On a hinge shaft of 19.96 mm diameter, this piece keeps a bearing block from sliding off while the leg is handled and fitted; in service other parts take the thrust. With the block's middle plane as datum, the bearing ring's outer face lies at 7 mm inside a dish 38 mm across, the block's housing reaches to 12 mm, and the shaft ends at 27.5 mm. The piece must not rub on the ring, which swivels slightly, and has to be fixed and released in place with a hand key from above. It is used indoors in plain view, and 360 are needed a year.

With almost no load to carry, a plain turned ring with set screws is enough. It is C45, cut from tube and zinc plated because it stays in view.

The outside is 29.6 mm, so the ring can enter the 38 mm dish and sit 0.5 mm off the bearing ring. It is 11.5 mm long and ends 19 mm from the block's middle, well on the shaft.

Two M6 set screws sit 60 degrees either side of the top, where a key reaches them. They are 6.8 mm from the inner face, not in the middle. That puts them 14.3 mm from the block's middle plane, and a 3 mm key passes the housing's face at 12 mm. From the collar's middle, the key would foul the housing. The wall of 4.8 mm is all thread.

The part in build123d (millimetres):

```python
"""Hinge collar. Keeps a pillow block on the shaft; its screws stand off its middle, where a key passes the housing.

Drawn with its inner face at z = 0, which is 7.5 mm from the block's middle plane, and with -X upward."""

from build123d import *

COLLAR_M = 6
EDGE_BREAK = 0.3
INSERT_W = 17
INSERT_DISH = 1.5
COLLAR_GAP = 0.5
COLLAR_D, COLLAR_L, COLLAR_SCREW_X = 29.6, 11.5, 14.3
COLLAR_X = INSERT_W / 2 - INSERT_DISH + COLLAR_GAP
COLLAR_SCREW_TURNS = (120, 240)  # both face upward, where a key reaches them
SHAFT_D = 20


def half_section(*points):
    """The half section (radius, z) of a turned piece, to be revolved about Z."""
    with BuildSketch(Plane.XZ) as sketch:
        Polygon(*points, align=None)
    return sketch.sketch


def ring_section(outside, bore, length, edge=EDGE_BREAK):
    """The half section of a ring with all four edges broken."""
    r, R = bore / 2, outside / 2
    return half_section((r + edge, 0), (R - edge, 0), (R, edge), (R, length - edge), (R - edge, length), (r + edge, length), (r, length - edge), (r, edge))


with BuildPart() as collar:
    revolve(ring_section(COLLAR_D, SHAFT_D, COLLAR_L), Axis.Z)
    with Locations(*[Rot(0, 0, a) * Pos(COLLAR_D / 2, 0, COLLAR_SCREW_X - COLLAR_X) * Rot(0, 90, 0) for a in COLLAR_SCREW_TURNS]):
        Hole(COLLAR_M / 2, COLLAR_D / 4)  # tapped

result = collar.part
```
